This duct leads water from the boat's bottom to its jet pump and carries the shaft's bearing unit. Datum: the pump axis at the pump's joint face.

Pump: 84.6 mm passage, a ring 94 across entering 3 mm, four M5 bolts on a 104 mm circle. Bearing unit: enters from the pump side. Its hexagonal collar, 40 across flats with corners turned to 44, seats 112 ahead, and its 35 mm shank with O-rings runs on past the hull wall. It pushes forward with 250 N, and a nut inside the hull draws it home. Leakage leaves the shank 129.5 ahead.

The hull's bay is open below, 83 to each side, 62 high above the axis, and ends 158 ahead, with 3° draft. A bottom plate lies 57.5 below, on eight M4 screws 72 to each side, at -80, -14, 56 and 136. Above it a grate, 132 x 92 x 6.35, is centred 82 ahead. Hose fittings in the ceiling, 121 ahead and 52 to each side, need access from below. Sea water, 100 a year.

A curved passage with a bearing seat through its roof would need a cored casting. At 100 a year sintered PA12 does it without tools, and does not corrode.

The passage keeps the pump's 84.6 mm width all along, while its roof sweeps down to the bottom opening. Its wall is about 4 mm.

Ring seat and shank seat decide whether the impeller runs true. Both are sintered with 0.4 mm of stock a side and bored in line in one set-up. The shank's bore opens in a taper, so the O-rings slip in unhurt. The collar's pocket is a hexagon with 0.6 mm of play and stops the unit from turning. Its end face takes the 250 N at under 1 MPa; each kN of the nut's pull adds 3 MPa.

A slot below the shank leads leakage forward. The flat sole has a recess for the grate, bosses for the plate's screws, and a window on each side for reaching the hoses. The outside follows the bay with 0.55 mm for adhesive at the sides; the forward end bears on the bay's end wall, with no more than a squeezed film between.

The part in CadQuery (millimetres):

```python
"""Intake duct: x forward, y to port, z up. The brief's datum lies at x = 114, y = 0, z = 66.
The seats are drawn as bored, with stock = 0; for sintering it is 0.4."""

import math
import cadquery as cq

AHEAD = cq.Vector(1, 0, 0)
PORT = cq.Vector(0, 1, 0)
SIDES = (1, -1)
BOND = 0.55
INSERT = {3: 4, 4: 6, 5: 8, 8: 12}  # lengths of heat-set inserts, whose holes are d + 1


def tan(degrees):
    return math.tan(math.radians(degrees))


def steps(a, b, n):
    return [a + (b - a) * k / n for k in range(n + 1)]


def ring(radius, count, start=0):
    return [(radius * math.cos(a), radius * math.sin(a)) for a in (math.radians(start + 360 * k / count) for k in range(count))]


def blend(rows, t):
    """The values at t on smooth curves through rows (t, value, ...), which never overshoot them."""
    k = min(max(sum(r[0] <= t for r in rows) - 1, 0), len(rows) - 2)
    a, b = rows[k], rows[k + 1]
    h, out = b[0] - a[0], []
    u = (t - a[0]) / h

    def slope(j, i):
        runs = [(rows[n + 1][0] - rows[n][0], rows[n + 1][i] - rows[n][i]) for n in (max(j - 1, 0), min(j, len(rows) - 2))]
        (h0, p), (h1, q) = [(run, rise / run) for run, rise in runs]
        return 3 * (h0 + h1) / ((2 * h1 + h0) / p + (h1 + 2 * h0) / q) if p * q > 0 else 0

    for i in range(1, len(a)):
        out.append((1 + 2 * u) * (1 - u) ** 2 * a[i] + u * (1 - u) ** 2 * h * slope(k, i) + u * u * (3 - 2 * u) * b[i] + u * u * (u - 1) * h * slope(k + 1, i))
    return out


EDGE_R, HOLLOW_R = 8.5, 15  # the hull's rounding at the bay's mouth and round the bay's ceiling
DRAFT = 3
KEEL = 7
BAY_X, BAY_Y, BAY_TOP = 272, 83, 128  # the pump bay in the hull's bottom
JET_Z = 66
JET = cq.Plane(origin=(0, 0, JET_Z), xDir=PORT, normal=AHEAD)
PUMP_BORE = 84.6
RING_D = 94
RING_X = (73, 117)
PUMP_PCR = 52
PUMP_FLANGE = 114
PUMP_BOLTS = ring(PUMP_PCR, 4, 45)
CARTRIDGE_D = 35
COLLAR_D = 44
CARTRIDGE_X = (190, 226, 293)
COLLAR_AF, COLLAR_PLAY = 40, 0.6  # the collar's hexagon lies in a pocket of the duct, which takes the nut's torque
WEEP_X, WEEP_D, WEEP_GROOVE, WEEP_R = 243.5, 3, 4.15, 20.5  # what passes the seals drains to the bilge before it reaches the bearings
INTAKE = [(117, 23.7, 108.3), (124, 21, 107.8), (134, 6, 105.5), (150, -12, 99), (180, -22, 78), (210, -26, 50), (240, -28, 24), (264, -30, 8)]  # x, floor, roof
DUCT_T, DUCT_X = 4, 114
RIDE_T = 1.52
RIDE_X = (12, 266)
GRILLE_X, GRILLE, GRATE_T, GRATE_RIM = (136, 256), (7, 12, 8), 6.35, 6  # slots: count, pitch, width; the bars stand on edge
GRILLE_W = (GRILLE[0] - 1) * GRILLE[1] + GRILLE[2]
PLIER_WAY = (180, 240, 52, 75)  # x and y of the windows in the duct's sole, by which the cooling hose is reached
RIDE_SCREWS = [(x, s * 72) for x in (34, 100, 170, 250) for s in SIDES]


def block(x0, x1, y0, y1, z0, z1):
    return cq.Workplane("XY").box(abs(x1 - x0), abs(y1 - y0), abs(z1 - z0)).translate(((x0 + x1) / 2, (y0 + y1) / 2, (z0 + z1) / 2))


def post(plane, d, z0, z1, points=((0, 0),)):
    """Cylinders from z0 to z1 along the plane's normal, one at each point."""
    return cq.Workplane(plane).workplane(offset=z0).pushPoints(list(points)).circle(d / 2).extrude(z1 - z0)


def insert_holes(plane, points, d, z=0, deeper=1.5):
    return post(plane, d + 1, z, z + INSERT[d] + deeper, points)


def pump_bay(grow):
    side = grow + 10 * tan(DRAFT)
    outline = cq.Sketch().rect(BAY_X + 100 + 2 * side, 2 * (BAY_Y + side)).vertices().fillet(24 + grow)
    return (
        cq.Workplane("XY", origin=(BAY_X / 2 - 50, 0, KEEL - 10))
        .placeSketch(outline)
        .extrude(BAY_TOP - KEEL + 10 + grow, taper=DRAFT)
        .faces(">Z")
        .edges()
        .fillet(HOLLOW_R + grow)
    )


def collar(x0, x1, play=0):
    corners = (COLLAR_AF + play) / math.cos(math.pi / 6)
    flats = cq.Workplane(JET).workplane(offset=x0).polygon(6, corners).extrude(x1 - x0)
    return flats.intersect(post(JET, COLLAR_D + play, x0, x1))


def intake(grow):
    wires = []
    for x in steps(INTAKE[0][0], INTAKE[-1][0], 21):
        floor, roof = blend(INTAKE, x)
        wires.append(cq.Wire.makeEllipse(PUMP_BORE / 2 + grow, (roof - floor) / 2 + grow * 1.3, cq.Vector(x, 0, (roof + floor) / 2), AHEAD, PORT))
    return cq.Solid.makeLoft(wires)


def grille_outline(grow):
    return cq.Sketch().rect(GRILLE_X[1] - GRILLE_X[0] + 2 * grow, GRILLE_W + 2 * grow).vertices().fillet(GRILLE[2] / 2 + grow)


stock = 0

sole = KEEL + RIDE_T
SOLE = cq.Plane.named("XY", (0, 0, sole))

duct = (
    cq.Workplane(obj=intake(DUCT_T))
    .union(post(JET, PUMP_FLANGE, DUCT_X, DUCT_X + 11))
    .union(post(JET, COLLAR_D + 8, 170, BAY_X))
    .union(block(DUCT_X, BAY_X, -BAY_Y, BAY_Y, sole, sole + DUCT_T))
    .union(block(BAY_X - 11, BAY_X, -44, 44, sole, 104))
    .union(block(200, BAY_X, -2, 2, sole, JET_Z))
    .union(block(DUCT_X + 10, BAY_X, -GRILLE_W / 2 - GRATE_RIM - DUCT_T, GRILLE_W / 2 + GRATE_RIM + DUCT_T, sole, sole + GRATE_T + DUCT_T))
)
for s in SIDES:
    duct = (
        duct.union(block(RIDE_X[0] + 8, BAY_X - 20, s * (BAY_Y - 6), s * BAY_Y, sole, 36))
        .union(block(RIDE_X[0] + 8, DUCT_X, s * 66, s * BAY_Y, sole, sole + DUCT_T))
        .cut(block(*PLIER_WAY[:2], s * PLIER_WAY[2], s * PLIER_WAY[3], sole, sole + DUCT_T))
    )
duct = (
    duct.union(post(SOLE, 12, 0, 10, RIDE_SCREWS))
    .intersect(pump_bay(-BOND).translate((BOND, 0, 0)))
    .cut(block(BAY_X - 1.5, BAY_X, -BAY_Y, BAY_Y, sole, KEEL + 2 * EDGE_R))  # filled joint at the bay's rounded mouth
    .cut(block(0, BAY_X + 10, -BAY_Y - 10, BAY_Y + 10, sole - 50, sole))
    .cut(intake(0))
)

grate_seat = (
    cq.Workplane("XY", origin=(sum(GRILLE_X) / 2, 0, sole))
    .placeSketch(grille_outline(GRATE_RIM + 0.3))
    .extrude(GRATE_T)
)
# the cartridge's seat, with a lead-in for its O-rings
cartridge_seat = (
    cq.Workplane("XY", origin=(0, 0, JET_Z))
    .polyline([
        (CARTRIDGE_X[1], 0),
        (CARTRIDGE_X[1], (CARTRIDGE_D + 1.4) / 2),
        (CARTRIDGE_X[1] + 2, CARTRIDGE_D / 2 - stock),
        (BAY_X, CARTRIDGE_D / 2 - stock),
        (BAY_X, 0),
    ])
    .close()
    .revolve(360, (0, 0, 0), (1, 0, 0))
)
duct = (
    duct.cut(grate_seat)
    .cut(post(JET, RING_D - 2 * stock, DUCT_X, RING_X[1]))
    .cut(collar(150, CARTRIDGE_X[1], COLLAR_PLAY))
    .cut(cartridge_seat)
    .cut(block(WEEP_X - WEEP_GROOVE / 2, BAY_X, -WEEP_D / 2, WEEP_D / 2, JET_Z - WEEP_R, JET_Z))
    .cut(insert_holes(JET, PUMP_BOLTS, 5, DUCT_X))
    .cut(insert_holes(SOLE, RIDE_SCREWS, 4))
)

result = duct
```
